Where a 16 mm cable leaves the side wall of a cable drum, something must take its pull before it reaches the terminals. Design the small upright that the cable is clamped to.

The cable comes straight out of the wall, 96 mm from the drum's axis. An M6 U-bolt with legs 32 mm apart, in line with the radius, holds it in a rubber cushion 45 mm above the wall. The cushion's flat back, where your piece stands, is 18 mm to one side of the cable's centre. The pull is 150 N along the cable.

Two things crowd its foot. A bearing flange of 72.5 mm radius stands 11 mm high, and a ring with a 120 mm inner radius stands 12 mm high. The gland round the cable reaches 17 mm from its centre. The drum needs one, so 60 a year.

At the U-bolt the plate wants to be wide, and at the wall it has to be narrow. Two 6.6 mm holes 32 apart need metal outside them, so the head is 50 wide. A foot of that width would reach 123 mm from the drum's axis and run into the ring. I make the foot 32 wide. Its outer corner is then at 114 mm and its inner edge at about 82, clear of both neighbours. It widens only from 20 mm above the wall, well over their tops.

The pull acts about 20 mm from the plate's middle. That bends the foot with 150 N x 20.5 mm = 3.1 N m, or 23 MPa in a 32 x 5 section, so 5 mm is ample.

Mild steel S235 is laser-cut with its holes and welded upright on the wall. The weld runs along the back of the foot only: on the cable's side the gland comes within 1 mm of the plate, and a fillet there would keep it from seating. The cable pulls into the drum and tips the plate toward the gland, so the back is the side in tension. There 150 N x 18 mm / 5 mm = 540 N, or 8 MPa in a fillet of 3 mm leg (2.1 mm throat) and 32 mm length. The upper corners are rounded to 5 mm, because wires pass close by.

The part in build123d (millimetres):

```python
"""Clamp lug. It stands on the drum's side wall beside the gland; a U-bolt holds the cable's tail against it in a rubber cushion.

The origin lies midway between the two holes, on the face toward the cushion. X runs along the drum's radius, and Y away from the wall, which is at Y = -45.
"""

from build123d import *

CLAMP_AT = 45
CLAMP_LUG_T = 5
U_BOLT_R = 16
CLEAR = {3: 3.4, 4: 4.5, 5: 5.5, 6: 6.6, 8: 9, 10: 11, 12: 13.5, 16: 17.5, 20: 22}
SIDES = (-1, 1)


def outline(points, plane=Plane.XY):
    """A closed sketch through (u, v) or (u, v, corner radius)."""
    with BuildSketch() as sketch:
        with BuildLine():
            Polyline(*[p[:2] for p in points], close=True)
        make_face()
        for u, v, r in (p for p in points if len(p) == 3):
            fillet(sketch.vertices().sort_by_distance((u, v, 0))[0], r)
    face = sketch.sketch.face()
    return plane * (face if face.normal_at().Z > 0 else -face)


def holes(points, d, plane=Plane.XY, depth=None):
    with Locations(*[plane.location * Pos(*p) for p in points]):
        Hole(d / 2, depth)


half = [(U_BOLT_R, -CLAMP_AT), (U_BOLT_R, -25), (U_BOLT_R + 9, -15), (U_BOLT_R + 9, 12, 5)]
with BuildPart() as lug:
    extrude(outline(half + [(-u, v, *r) for u, v, *r in reversed(half)]), CLAMP_LUG_T)
    holes([(side * U_BOLT_R, 0) for side in SIDES], CLEAR[6])

result = lug.part
```
